- This is the floor plate of a truck that carries one leg of a cutting gantry. 30 a year.
- Datum: runway centre line, under the bridge's front face; x toward the table, y to the rear.
- Below: two guide blocks at x = 25, y = -833 and 460, each with four M8 threads, 12 mm deep, on 40 x 40 mm.
- Around: welded side walls with inner faces at x = ±104; the truck runs from y = -1,055 to 565.
- Rack drive from above at (-56, 417): a 90 mm boss that swings slightly. M10 shoulder screws with 14 mm threads at (-32, 341), (-26, 475) and (-76, 347); M6 at (-92, 486.5) and (-92, 507.5).
- Two switches underneath at x = 82, y = -284 and -74, M3 screws 20 mm apart along y; their cables rise into the truck.
- Midway between them, at (82, -179), a striker 40 mm square is welded on underneath. At the runway's ends it meets the bumpers on the buffer posts, which the switches sense.
- Loads: 6,000 N down; 2,850 N along and 1,070 N across from the drive.

Everything that sets the pinion against the rack meets in this plate, so blocks and drive share one piece. It is S235, because the walls are welded to it. A laser cuts the outline, and a jig places the holes.

It measures 208 x 1,620 mm and is 15 mm thick. That holds the whole 14 mm thread of the shoulder screws. An M8 x 25 screw through it reaches 10 mm into a block.

The drive's window is 94 mm wide, which leaves 2 mm round the boss for its swing. A closed hole would end 1 mm from the plate's edge, a sliver that burns away, so the window runs out to the side. Between it and the nearest block screw about 14 mm of plate remains.

Two 22 mm holes beside the switches let their cables up.

The model, in build123d:

```python
"""Far sole; z = 0 is the guide rail's seat, 45 mm below the plate's underside."""

from functools import cache
from itertools import product as combinations
from build123d import *

UP = (0, 0, 1)
DOWN = (0, 0, -1)
RIGHT = (1, 0, 0)
BACK = (0, 1, 0)
NEAR, FAR = 1, -1  # the gantry's two runways; this plate runs on the far one


def both(half, about=0):
    return (about - half, about + half)


def grid(*axes):
    """Every point that the given coordinates make; each is one number or several."""
    return list(combinations(*(a if isinstance(a, tuple) else (a,) for a in axes)))


def shifted(points, way, by):
    return [tuple(p + w * by for p, w in zip(point, way)) for point in points]


CLEAR = {3: 3.4, 4: 4.5, 5: 5.5, 6: 6.6, 8: 9, 10: 11, 12: 13.5, 16: 17.5, 22: 22.5}
BUFFER_POST_AT = (82, 672)
GUIDE_30 = dict(w=28, h=26, m=8, seat=14, block=(60, 100, 45), lift=6, holes=(20, 20), depth=12, strip=20)
GUIDE_X = 25  # inboard of the runway's centre
MODULE = 2
PINION_TEETH = 24
RACK_SIZE = 24
RACK_X = 10
PINION_R = MODULE * PINION_TEETH / 2
PINION_OFF = RACK_SIZE - MODULE + PINION_R  # from the rack's back
DRIVE_WINDOW = 94
DRIVE_PIVOT = (-PINION_R, 76)
DRIVE_KEEPERS = ((-30, -58), (20, 70))
SPRING_Y = -80
SEAT_H = 18
SEAT_SCREWS = grid(36, both(10.5, SPRING_Y), SEAT_H)
LEG_HALF = 110
LEG_T = 6
SOLE_T = 15
LEG_IN = LEG_HALF - LEG_T
SOLE_Z = GUIDE_30["block"][2]
SOLE_TOP = SOLE_Z + SOLE_T
TRUCK_NOSE = {NEAR: -315, FAR: -1055}
TRUCK_BLOCKS = {NEAR: (-235, 460), FAR: (-833, 460)}
LEG_Y = (15, 565)
TRAVEL_DRIVE_Y = 417
SENSOR_HOLES = both(10)
STRIKER_Y = -179
TRAVEL_SENSOR_Y, SENSOR_WAY_Y = both(105, STRIKER_Y), both(67, STRIKER_Y)  # limit and reference: they sense the buffer posts


def facing(point, way):
    """A place at the point whose z axis points the given way."""
    return Plane(point, x_dir=BACK if abs(way[0]) > 0.9 else Vector(RIGHT) - Vector(way) * way[0], z_dir=way).location


def slab(x, y, z, mode=Mode.ADD):
    """A box between three pairs of limits."""
    with Locations((sum(x) / 2, sum(y) / 2, sum(z) / 2)):
        Box(abs(x[1] - x[0]), abs(y[1] - y[0]), abs(z[1] - z[0]), mode=mode)


def boss(points, way, d, length, mode=Mode.ADD):
    """Cylinders that stand on the points and rise the given way; a negative length sinks them."""
    with Locations(*(facing(p, way) for p in shifted(points, way, length / 2))):
        Cylinder(d / 2, abs(length), mode=mode)


def drill(points, way, d, depth):
    """Holes into a face that looks the given way."""
    boss(points, way, d, -depth, Mode.SUBTRACT)


def block_screws(guide, x, y, z, turned_across=False):
    a, b = guide["holes"][::-1 if turned_across else 1]
    return grid(both(a, x), both(b, y), z)


def sensor_screws(points, along):
    """The two screws of each proximity switch."""
    return [p for by in SENSOR_HOLES for p in shifted(points, along, by)]


def drive_seat(at, turn, z):
    """Where a rack drive's pivot, keepers and spring seat are screwed to the plate that carries it."""
    def moved(points):
        return [tuple((Pos(*at, z) * Rot(0, 0, turn) * Pos(p[0], p[1])).position) for p in points]
    return moved([DRIVE_PIVOT, *DRIVE_KEEPERS]), moved(SEAT_SCREWS)


def travel_sensors(side):
    return grid(-side * BUFFER_POST_AT[0], TRAVEL_SENSOR_Y, SOLE_Z)


def sole(side):
    drive = (side * (RACK_X + PINION_OFF), TRAVEL_DRIVE_Y)
    pivots, seat = drive_seat(drive, 90 - 90 * side, SOLE_TOP)
    with BuildPart() as plate:
        slab(both(LEG_IN), (TRUCK_NOSE[side], LEG_Y[1]), (SOLE_Z, SOLE_TOP))
        for y in TRUCK_BLOCKS[side]:
            drill(block_screws(GUIDE_30, -side * GUIDE_X, y, SOLE_TOP), UP, CLEAR[8], SOLE_T)
        drill([(*drive, SOLE_TOP)], UP, DRIVE_WINDOW, SOLE_T)
        slab((drive[0], side * LEG_IN), both(DRIVE_WINDOW / 2, drive[1]), (SOLE_Z, SOLE_TOP), Mode.SUBTRACT)
        drill(pivots, UP, 10, SOLE_T)
        drill(seat, UP, 6, SOLE_T)
        drill(sensor_screws(travel_sensors(side), BACK), DOWN, 3, SOLE_T)
        drill(grid(-side * BUFFER_POST_AT[0], SENSOR_WAY_Y, SOLE_Z), DOWN, 22, SOLE_T)
    return plate.part


@cache
def make_far_sole():
    return sole(FAR)


result = make_far_sole()
```
